Four identical closed links go into each wire puzzle, 200,000 a year. Three hang on a star of 2.5 mm wire, each round a pair of wires up to 11.3 mm across outside; they must not slide off over the star's ends, where the span grows to 17.4 mm at one and 19.1 mm at the other. A hairpin 12 mm wide, of 2 mm wire, has to slip through them beside those wires. The fourth link joins the hairpin's two eyes, which have a 6 mm bore and measure 12 mm over their outer faces, and it must be unable to follow the hairpin through the other three. All are fitted after the star and hairpin are finished. Any link may be pulled with 70 N between the wires it joins, and is handled indoors with bare fingers.

The bore has to lie between the 12 mm hairpin and the 17.4 mm span. At 15.5 mm it gives the hairpin 3.5 mm of play and still holds on the star by 1.9 mm. In 1.8 mm wire the outside is 19.1 mm, so one ring cannot pass through another, and a single part does all four jobs.

The wire is low-carbon steel, ordered hard-drawn to a 700 MPa yield. With the seam at the side of the pull, the ring starts to yield at 46 N and opens at 700 × 0.972 / 8.65 = 79 N. It should hold 70 N with a slight set, which needs a test.

It is coiled as one open turn, nickel-plated, hooked on and then twisted shut. The ends meet in a plain butt seam with a gap of about 0.2 mm; at 200,000 a year, leaving out the weld matters.

The part in OpenSCAD (millimetres):

```openscad
// Ring.

$fn = 96;

ring_wire = 1.8;
ring_bore = 15.5;
ring_r = (ring_bore + ring_wire) / 2;
seam_angle = 1.5; // butt seam

module ring() {
    rotate_extrude(angle = 360 - seam_angle)
        translate([ring_r, 0])
            circle(d = ring_wire);
}

ring();
```
